- Front edge of a tilting wheelchair seat, and both legs that hold the footrest.
- Datum: middle of the front edge, on the centreline.
- Seat rails, 25 mm square, run back from the corners at ±284 mm.
- The legs leave the seat's plane at corners 148 mm ahead, sloping 55 degrees down.
- Footrest hangers, 20 mm square, slide inside the legs. Their 8 mm pins cross at 159 and 235 mm down from that corner. Fully raised, a hanger's top comes to 43 mm from it.
- The seat pan is bolted down at ±143 mm by M6 bolts, each in a 10 mm spacer that stands inside on the lower wall.
- Two lugs, at 12–20 mm either side of the middle, push up with 3,360 N.
- Each leg carries 668 N, 217 mm ahead of its corner.
- 300 a year, outdoors.

Edge and legs are one S355 tube with four bends, so no weld sits at the knees, where the footrest's load turns.

The hangers settle the section. A 25 mm square tube with a 2 mm wall has a 21 mm bore for the 20 mm hanger, and a 3 mm wall would close it to 19 mm. They settle the bend too: a 75 mm radius ends 39 mm down the leg, just short of the raised hanger, while 100 mm would end at 52 mm and stop it.

The price is stress at the middle. The lugs' push gives 165 MPa if the ends are fixed and 349 MPa if they are free, so it needs a load test.

After bending, the legs are drilled 8.5 mm for the pins. The pan's holes are 6.6 mm through, opened to 10.5 mm in the upper wall for the spacers.

CAD program (FreeCAD, mm):

```python
"""Front tube. One tube gives the seat's front edge and both legs.
The datum, the middle of the front edge, lies at (0, -158, 487) here; the front is -y, and z is up."""

import FreeCAD as App
import Part
from FreeCAD import Vector
from math import cos, degrees, radians, sin, tan

BOTH = (-1, 1)
SEAT_TUBE = (25, 2)
HALF = SEAT_TUBE[0] / 2
SEAT_BEND = 75
CLEAR = {5: 5.5, 6: 6.6, 8: 9, 10: 10.2}
SEAT_X = 284
SEAT_Z = 487
FRONT_Y = -158
SEAT_TOP = SEAT_Z + HALF
KNEE_Y, LEG_SLOPE, LEG_LENGTH = -306, 55, 254
FRONT_BOLT_X = 143
PAN_SPACER_HOLE = 10.5
PAN_BOLTS = [(s * FRONT_BOLT_X, FRONT_Y) for s in BOTH]
PIN_HOLE = 8.5
LEG_PINS = (-95, -19)


def frame(origin, z_dir, x_dir):
    return App.Placement(origin, App.Rotation(x_dir, z_dir.cross(x_dir), z_dir, "ZXY"))


def spot(place, *point):
    return place.multVec(Vector(*point))


LEG_DOWN = Vector(0, -cos(radians(LEG_SLOPE)), -sin(radians(LEG_SLOPE)))
LEG_UP = Vector(0, LEG_DOWN.z, -LEG_DOWN.y)
LEGS = frame(Vector(0, KNEE_Y, SEAT_Z) + LEG_DOWN * LEG_LENGTH, LEG_UP, LEG_DOWN)


def rounded_square(side, radius):
    half = side / 2
    flat = half - radius
    line = Part.makeLine(Vector(half, -flat, 0), Vector(half, flat, 0))
    arc = Part.makeCircle(radius, Vector(flat, flat, 0), Vector(0, 0, 1), 0, 90)
    edges = [e.rotated(Vector(0, 0, 0), Vector(0, 0, 1), 90 * i) for i in range(4) for e in (line, arc)]
    return Part.Face(Part.Wire(edges))


def tube_section(side, wall):
    outer = rounded_square(side, 1.5 * wall)
    inner = rounded_square(side - 2 * wall, 0.5 * wall)
    return outer.cut(inner).Faces[0]


def bent(tube, corners, radius):
    """Square tube bent at the given corners; its section is lined up with the plane of its first bend."""
    heading = (corners[1] - corners[0]).normalize()
    across = heading.cross(corners[2] - corners[1]).normalize()
    section = tube_section(*tube).transformed(frame(corners[0], heading, across).toMatrix())

    pieces = []
    start = corners[0]
    for corner, following in zip(corners[1:-1], corners[2:]):
        heading = (corner - start).normalize()
        onward = (following - corner).normalize()
        turn = heading.getAngle(onward)
        setback = radius * tan(turn / 2)
        axis = heading.cross(onward).normalize()

        # straight run up to the bend
        end = corner - heading * setback
        pieces.append(section.extrude(end - start))
        section = section.translated(end - start)

        # the bend itself
        centre = end + axis.cross(heading) * radius
        pieces.append(section.revolve(centre, axis, degrees(turn)))
        section = section.rotated(centre, axis, degrees(turn))
        start = corner + onward * setback
    pieces.append(section.extrude(corners[-1] - start))
    return pieces[0].multiFuse(pieces[1:]).removeSplitter()


def drill_through(part, points, d, way=Vector(0, 0, 1), length=60):
    """Holes centred on the points: through both walls of a tube, unless a short length keeps them to one."""
    return part.cut([Part.makeCylinder(d / 2, length, p - way * (length / 2), way) for p in points])


FRONT_TUBE = [
    spot(LEGS, 0, -SEAT_X, 0),
    Vector(-SEAT_X, KNEE_Y, SEAT_Z),
    Vector(-SEAT_X, FRONT_Y, SEAT_Z),
    Vector(SEAT_X, FRONT_Y, SEAT_Z),
    Vector(SEAT_X, KNEE_Y, SEAT_Z),
    spot(LEGS, 0, SEAT_X, 0),
]
LEG_HOLES = [spot(LEGS, along, s * SEAT_X, 0) for s in BOTH for along in LEG_PINS]

tube = bent(SEAT_TUBE, FRONT_TUBE, SEAT_BEND)
tube = drill_through(tube, LEG_HOLES, PIN_HOLE, LEG_UP)
tube = drill_through(tube, [Vector(*at, SEAT_Z) for at in PAN_BOLTS], CLEAR[6])
tube = drill_through(tube, [Vector(*at, SEAT_TOP) for at in PAN_BOLTS], PAN_SPACER_HOLE, length=10)

result = tube
Part.show(result)
```
